An operator has to reach up to a jack that is stowed on a welding positioner, and needs one fixed step beside the machine's base. Two upright steel plates, each 10 mm thick, are there to carry it. Their top edges lie 160 mm over the floor, their middles are 330 mm apart from front to rear, and they are 370 and 350 mm wide. The step will be welded to both. Reckon with 150 kg standing anywhere on it, in boots that are oily or gritty. The foot must not slide off the rear, and the front edge must not cut a shin. The machine sells 30 a year, with one step on each.

One strip of 5 mm S235, 390 mm wide, is bent twice and does all three jobs. The tread is 450 mm deep, the front edge turns down in a lip, and the rear turns up 370 mm over the tread as a stop for foot and shin. Both bends have an 8 mm inside radius, so the front edge is round.

With 1.47 kN in the middle of the 320 mm between the supports, the tread sees 72 MPa. At the front it overhangs by 95 mm, which gives 86 MPa even if the lip adds nothing.

Grip comes from raised diamonds, 1.5 mm high and 40 mm apart, each lying across its neighbours. They are embossed in the flat blank on a turret press, and only where they are wanted. Ready-made tread plate would carry its pattern through the bends; here the bends stay plain. The blank is sheared, as its outline is a rectangle.

CAD program (FreeCAD, mm):

```python
"""Step. Its origin is on the tread's underside, 160 mm over the floor, where the front bend ends; x runs to the rear.

STEP_X, STEP_Y and STEP_Z are places on the machine: across, from front to rear, and over the floor.
"""

from math import radians, sqrt

import FreeCAD as App
import Part
from FreeCAD import Vector

STEP_X, STEP_Y, STEP_Z, STEP_T, STEP_R = (-1090, -700), (1450, 1900), (110, 165, 535), 5, 8
TREAD_LUG, TREAD_PITCH, TREAD_ROWS, TREAD_COLUMNS = (24, 5, 1.5), 40, (10, 8), 9  # the tread plate's diamonds are embossed, clear of the bends


def allowance(angle, r, t):
    return radians(abs(angle)) * (r + t * (0.38 if r <= t else 0.43 if r <= 3 * t else 0.5))


outer = STEP_R + STEP_T
rear = STEP_Y[1] - STEP_Y[0] - STEP_R - outer  # where the rear bend starts
bottom = STEP_Z[0] - STEP_Z[1] + STEP_T
top = STEP_Z[2] - STEP_Z[1] + STEP_T
bend = allowance(90, STEP_R, STEP_T)


def folded():
    """The bent sheet without its diamonds: lip, tread and riser."""
    y = -(STEP_X[1] - STEP_X[0]) / 2

    def line(a, b):
        return Part.LineSegment(Vector(a[0], y, a[1]), Vector(b[0], y, b[1])).toShape()

    def front_arc(r):
        c = r / sqrt(2)
        return Part.Arc(Vector(-r, y, -STEP_R), Vector(-c, y, c - STEP_R), Vector(0, y, r - STEP_R)).toShape()

    def rear_arc(r):
        c = r / sqrt(2)
        return Part.Arc(Vector(rear, y, outer - r), Vector(rear + c, y, outer - c), Vector(rear + r, y, outer)).toShape()

    profile = Part.Wire([
        line((-outer, bottom), (-outer, -STEP_R)),
        front_arc(outer),
        line((0, STEP_T), (rear, STEP_T)),
        rear_arc(STEP_R),
        line((rear + STEP_R, outer), (rear + STEP_R, top)),
        line((rear + STEP_R, top), (rear + outer, top)),
        line((rear + outer, top), (rear + outer, outer)),
        rear_arc(outer),
        line((rear, 0), (0, 0)),
        front_arc(STEP_R),
        line((-STEP_R, -STEP_R), (-STEP_R, bottom)),
        line((-STEP_R, bottom), (-outer, bottom)),
    ])
    return Part.Face(profile).extrude(Vector(0, STEP_X[1] - STEP_X[0], 0))


def tread_fields():
    """The diamonds of tread and riser on the blank, as rows of (x, y, angle); each lies across its neighbours."""
    ends = [-bend / 2, rear + bend / 2, rear + bend + top - outer]
    return [[[((start + end + (2 * i + 1 - rows) * TREAD_PITCH) / 2, (j - (TREAD_COLUMNS - 1) / 2) * TREAD_PITCH, 45 * (-1) ** (i + j)) for j in range(TREAD_COLUMNS)] for i in range(rows)]
            for start, end, rows in zip(ends, ends[1:], TREAD_ROWS)]


def tread_diamond():
    """A slot with sides at 45 degrees, lying along x on the XY plane."""
    length, width, height = TREAD_LUG
    half, r = (length - width) / 2, width / 2
    middle = Part.Face(Part.makePolygon([
        Vector(-half, -r - height, 0),
        Vector(-half, r + height, 0),
        Vector(-half, r, height),
        Vector(-half, -r, height),
        Vector(-half, -r - height, 0),
    ])).extrude(Vector(2 * half, 0, 0))
    tips = []
    for x, angle in ((-half, 90), (half, -90)):
        tip = Part.makeCone(r + height, r, height, Vector(0, 0, 0), Vector(0, 0, 1), 180)
        tip.rotate(Vector(0, 0, 0), Vector(0, 0, 1), angle)
        tip.translate(Vector(x, 0, 0))
        tips.append(tip.copy())
    return middle.fuse(tips).removeSplitter()


diamond = tread_diamond()
flat = App.Placement()
upright = App.Placement(Vector(rear + outer, 0, outer - rear - bend), App.Rotation(Vector(0, 1, 0), -90))
raised, sunk = [], []
for side, field in zip((flat, upright), tread_fields()):
    for row in field:
        for x, y, angle in row:
            turn = App.Rotation(Vector(0, 0, 1), angle)
            raised.append(diamond.transformed((side * App.Placement(Vector(x, y, STEP_T), turn)).toMatrix()))
            sunk.append(diamond.transformed((side * App.Placement(Vector(x, y, 0), turn)).toMatrix()))

step = folded().fuse(raised).cut(sunk).removeSplitter()

result = step
Part.show(result)
```
